- This part carries the charging contacts at the front of a driverless truck, so that the skirt can come off while contacts and leads stay.
- It stands on a steel plate whose top is 76 mm above the floor.
- The skirt is 3 mm thick. Its opening is 238 mm wide and reaches 69 mm above that plate, and it slides off forward over this part.
- An insulating contact plate is screwed on in front with four M4 screws, on 208 x 32 mm, centred 110 mm above the floor. Its back stands 26 mm ahead of the skirt's outer face.
- Behind the contact plate, four M6 terminals on 150 x 26 mm, two of them with cable lugs, need room and a way back into the truck.
- The dock presses with 200 N in all.
- 300 a year; dry, indoors.

A shallow tray, folded from 2.28 mm DC01, meets this with one blank and four bends. Its face is 236 x 68 mm, which leaves the skirt 1 mm at each side and above. The sides run back 29 mm, to the skirt's inner face, so they fill the opening's edge.

The lower side lies on the carrying plate and is the weld flange. The back stays open for the leads.

A window of 186 x 44 mm in the face clears the terminals and their lugs. Outside it, at the corners, are four holes of 5.4 mm for M4 self-clinching nuts, so that nobody has to hold nuts behind the face.

The sides stop short of each other at the corners, so the bends don't collide and the corners need no welding. The box is small enough to tumble, which breaks its edges before the powder coat.

The part in CadQuery (millimetres):

```python
"""Charge box. A tray, face up, that is welded on the foot plate by its side; its rim lies in the skirt's notch.

The origin is in the skirt's outer face, 110 mm above the floor; on the truck z points ahead and y up.
"""

import cadquery as cq

HEAD_T = 2.28
WALL_T = 3.04
CLINCH = {4: (5.4, 7.9), 5: (6.4, 8.7)}  # hole and body of the self-clinching nuts, by thread
CHARGE_W = 236
CHARGE_H = 68
CHARGE_OUT = 26
CONTACT_PITCH = 26
CONTACT_SCREWS = 150
CHARGE_SCREWS = (208, 32)


def folded(plane, w, t, r):
    """Section of a sheet that is folded down at both sides, w from the middle, with the inside radius r."""
    x, z = w - t - r, CHARGE_OUT - t - r  # centres of the bends
    return (
        cq.Workplane(plane)
        .moveTo(w, -WALL_T)
        .lineTo(w, z)
        .tangentArcPoint((x, CHARGE_OUT), relative=False)
        .lineTo(-x, CHARGE_OUT)
        .tangentArcPoint((-w, z), relative=False)
        .lineTo(-w, -WALL_T)
        .lineTo(-w + t, -WALL_T)
        .lineTo(-w + t, z)
        .tangentArcPoint((-x, CHARGE_OUT - t), relative=False)
        .lineTo(x, CHARGE_OUT - t)
        .tangentArcPoint((w - t, z), relative=False)
        .lineTo(w - t, -WALL_T)
        .close()
    )


w, h, t, r = CHARGE_W / 2, CHARGE_H / 2, HEAD_T, 2
box = folded("XZ", w, t, r).extrude(h - t - r - 1, both=True)
box = box.union(folded("YZ", h, t, r).extrude(w - t - r - 1, both=True))

# room for the terminals
opening = (
    cq.Workplane("XY", origin=(0, 0, CHARGE_OUT))
    .rect(CONTACT_SCREWS + 36, CONTACT_PITCH + 18)
    .extrude(-t)
    .edges("|Z")
    .fillet(5)
)
screws = (
    cq.Workplane("XY", origin=(0, 0, CHARGE_OUT))
    .rect(*CHARGE_SCREWS, forConstruction=True)
    .vertices()
    .circle(CLINCH[4][0] / 2)
    .extrude(-t)
)

result = box.cut(opening).cut(screws)
```
